An 81 mm opening in the top of a robot's turntable gives access to its wiring and needs a removable lid, 800 a year, in a 104 mm recess on a rubber gasket 0.8 mm thick when squeezed. Five M4 threads lie on a 92 mm circle at 60, 120, 180, 240 and 300°, because the arm's hub bars the screwdriver at 0°. At the end of its travel the arm drives a 20 mm buffer onto the lid with 4.9 kN, about 30 mm from the centre toward 0°, and to keep the arm's range the lid's top may stand at most 7.3 mm above the recess floor; spray and water fall on it.

This lid is also an end stop, and the buffer's 4.9 kN decides its thickness. Worked as if the force stood at the centre, the worst place for a plate held round an 81 mm opening, a 6 mm plate sees about 185 MPa. 6061-T6 yields at about 240 MPa or more. A 5 mm plate would see about 265 MPa on the same count.

With the squeezed gasket the top stands 6.8 mm above the floor of the recess, inside the 7.3 mm allowed.

The rest is a plain disc, 102 mm across, so that it drops into the recess with 1 mm all round. It is laser-cut from sheet, and its five 4.5 mm holes are drilled in a jig. Paint protects it from the spray.

The part in build123d (millimetres):

```python
"""Turntable lid."""

import math
from collections import namedtuple
from build123d import *

DRAFT = 1.2
SLOPE = math.tan(math.radians(DRAFT))
LEAD = 0.5
SCRIBE = 1  # depth of a V-groove
PITCH = {3: 0.5, 4: 0.7, 5: 0.8, 6: 1, 8: 1.25, 12: 1, 25: 1.5}
CLEARANCE = {3: 3.4, 4: 4.5, 5: 5.5, 6: 6.6, 8: 9}
Bolts = namedtuple("Bolts", "circle count m start", defaults=(0,))
LID = 102
LID_BOLTS = Bolts(92, 6, 4)
LID_PLATE = 6


def polar(radius, angle, centre=(0, 0)):
    return centre[0] + radius * math.cos(math.radians(angle)), centre[1] + radius * math.sin(math.radians(angle))


def ring(bolts, centre=(0, 0)):
    return [polar(bolts.circle / 2, bolts.start + k * 360 / bolts.count, centre) for k in range(bolts.count)]


def band(circles, inset=0.0):
    """The face inside a band laid anticlockwise round circles (u, v, radius); a negative radius is a hollow."""
    rounds = [(Vector(u, v), r - inset) for u, v, r in circles]
    pairs = list(zip(rounds, rounds[1:] + rounds[:1]))
    normals = [(b - a).normalized().rotate(Axis.Z, math.degrees(math.asin((ra - rb) / (b - a).length)) - 90) for (a, ra), (b, rb) in pairs]
    edges = []
    for k, ((a, ra), (b, rb)) in enumerate(pairs):
        come, go = normals[k - 1], normals[k]
        turn = math.degrees(math.atan2(come.cross(go).Z, come.dot(go))) % math.copysign(360, ra)
        edges.append(Edge.make_three_point_arc(a + come * ra, a + come.rotate(Axis.Z, turn / 2) * ra, a + go * ra))
        edges.append(Edge.make_line(a + go * ra, b + go * rb))
    return Face(Wire(edges))


class Side(namedtuple("Side", "plane way")):
    """A flat place on a piece: a plane, and the way (1 or -1 along its normal) that it looks."""

    def lifted(self, height):
        return Side(self.plane.offset(self.way * height), self.way)

    def at(self, point=(0, 0)):
        return self.plane.location * Pos(*point) * Rot(90 - 90 * self.way, 0, 0)

    def each(self, points):
        return [self.at(point) for point in points]


def top(z):
    return Side(Plane.XY.offset(z), 1)


def slab(circles, side, height, inset=0.0, slope=SLOPE):
    """An outline raised from a side, with draft."""
    return Solid.make_loft([side.lifted(h).plane * band(circles, inset + abs(h) * slope).outer_wire() for h in (0, height)], ruled=True)


def raised(outline, side, height, mode=Mode.ADD):
    extrude(side.plane * outline, height, dir=side.plane.z_dir * side.way, mode=mode)


def spun(points):
    """A solid of revolution about Z through (diameter, z) points."""
    return Solid.revolve(Face(Wire.make_polygon([(d / 2, 0, z) for d, z in points])), 360, Axis.Z)


Bore = namedtuple("Bore", "name side point d depth cored fit", defaults=(0, False))
Pocket = namedtuple("Pocket", "name side outline depth")
Facing = namedtuple("Facing", "name side outline depth")
Drilled = namedtuple("Drilled", "name side points d depth")
Sunk = namedtuple("Sunk", "name side points d depth")
Tapped = namedtuple("Tapped", "name side points m depth through", defaults=(False,))
Undercut = namedtuple("Undercut", "name side point d depth")  # a seat behind a narrower bore; it goes down from its shoulder
Scribed = namedtuple("Scribed", "name side lines")


def pilot_hole(cut):
    """Diameter and depth of the drill before a tap or reamer."""
    return (round(cut.m - PITCH[cut.m], 1), cut.depth + 3 * PITCH[cut.m]) if isinstance(cut, Tapped) else (round(cut.d - 0.2, 1), cut.depth + 1)


def machine(cuts):
    """Takes the listed features out of the part that is being built."""
    for cut in cuts:
        if isinstance(cut, (Pocket, Facing)):
            raised(cut.outline, cut.side, cut.depth, Mode.SUBTRACT)
            continue
        if isinstance(cut, Scribed):
            add([slab([(*end, 2 * SCRIBE + 0.02) for end in line], cut.side.lifted(SCRIBE), -2 * SCRIBE, slope=1) for line in cut.lines], mode=Mode.SUBTRACT)
            continue
        d = cut.m if isinstance(cut, Tapped) else cut.d
        if isinstance(cut, Bore) and cut.fit:
            tool = spun([(0, 0), (d, 0), (d, cut.depth - LEAD), (d + 2 * LEAD, cut.depth), (0, cut.depth)])
        elif isinstance(cut, (Bore, Sunk)):
            tool = spun([(0, 0), (d, 0), (d, cut.depth), (0, cut.depth)])
        elif isinstance(cut, (Drilled, Undercut)) or cut.through:
            tool = spun([(0, 0), (d, 0), (d, -cut.depth), (0, -cut.depth)])
        else:
            drill, deep = pilot_hole(cut)
            tool = spun([(0, 0), (d, 0), (d, -cut.depth), (drill, -cut.depth), (drill, -deep), (0, -deep - drill / 2 * math.tan(math.radians(20)))])
        add([at * tool for at in cut.side.each([cut.point] if isinstance(cut, (Bore, Undercut)) else cut.points)], mode=Mode.SUBTRACT)


def disc(across, bore=0, centre=(0, 0)):
    return Pos(*centre) * Face(Wire.make_circle(across / 2), [Wire.make_circle(bore / 2)] if bore else [])


LID_SCREWS = ring(LID_BOLTS)[1:]
LID_CUTS = [Drilled("screws", top(LID_PLATE), LID_SCREWS, CLEARANCE[4], LID_PLATE)]
outline = disc(LID)
thickness = LID_PLATE
holes = ()
cutouts = ()
cuts = LID_CUTS

with BuildPart() as part:
    with BuildSketch():
        add(outline)
        for points, across in holes:
            with Locations(*points):
                Circle(across / 2, mode=Mode.SUBTRACT)
        for cutout in cutouts:
            add(cutout, mode=Mode.SUBTRACT)
    extrude(amount=thickness)
    machine(cuts)

result = part.part
```
